A robot's neck nods on a hinge, and something solid must end its travel at 45° each way. All sizes are from the hinge axis.

- A fixed tube of 23.96 mm diameter lies on the axis.
- A barrel turns round it, with a 26 mm bore and a 15 mm outer radius. A slot 6 mm wide is cut across its underside. With the neck upright, the slot ends in two level faces 3 mm above the axis, from 12.65 to 15 mm out on each side.
- The fixed floor is 15.5 mm below the axis. It has two holes for M2 screws, 9 mm each side of the axis, and 3.5 mm of each screw comes through.
- The drive can push with 1.225 N m.
- One per neck, four necks a year.

The stop has to fit in a 6 mm slot, between a tube and a turning barrel. I mill it 5 mm thick from 6061, with a 12.5 mm radius that clears the tube by 0.5 mm.

That leaves two horns on a 34 mm foot. Their tops slope at 45° and lie on lines 3 mm from the axis, just as the slot's end faces do, so each face lands flat instead of on an edge. The contact is 2.35 x 5 mm at a 13.8 mm lever. At 1.225 N m that is 89 N, or about 8 MPa, which bare aluminium bears easily. A hard blow would give more, and nothing here cushions it.

The two M2 threads come up under the horns, where the block is thick enough for 4.8 mm of depth.

The part in build123d (millimetres):

```python
"""Tilt stop."""

from math import cos, radians, sin
from build123d import *

TRAVEL = {"neck tilt": 45, "neck swing": 40, "neck pan": 55, "eye tilt": 42, "left eye pan": 47, "right eye pan": 47}  # each way from upright, to the stop
STOP_THREAD = 4.8
FLOOR_DROP = 15.5
STOP_W = 5
STOP_LEVEL = 3
STOP_R = 12.5
STOP_SCREW_Y = 9
STOP_HALF = {"neck tilt": 17, "neck swing": 16, "neck pan": 13}
Z = Vector(0, 0, 1)
BOTH = (-1, 1)
ON_BASE = (Align.CENTER, Align.CENTER, Align.MIN)


def at(origin, z_dir=Z, x_dir=None):
    """A place whose z axis points along z_dir."""
    return Plane(origin=origin, x_dir=x_dir, z_dir=z_dir).location


def holes(mouths, into, d, depth, sink=0):
    """Holes from their mouths along `into`; sink is the diameter of a 90 degree countersink or lead-in."""
    with Locations(*[at(mouth, into) for mouth in mouths]):
        Cylinder(d / 2, depth, align=ON_BASE, mode=Mode.SUBTRACT)
        if sink:
            Cone(sink / 2, d / 2, (sink - d) / 2, align=ON_BASE, mode=Mode.SUBTRACT)


joint = "neck tilt"

half, angle = STOP_HALF[joint], radians(TRAVEL[joint])

def slope(y):
    return y, (STOP_LEVEL - abs(y) * sin(angle)) / cos(angle)

with BuildPart() as part:
    with BuildSketch(Plane.YZ):
        Polygon((-half, -FLOOR_DROP), (half, -FLOOR_DROP), slope(half), slope(0), slope(-half), align=None)
        Circle(STOP_R, mode=Mode.SUBTRACT)
    extrude(amount=STOP_W / 2, both=True)
    holes([(0, s * STOP_SCREW_Y, -FLOOR_DROP) for s in BOTH], Z, 2, STOP_THREAD)

result = part.part
```
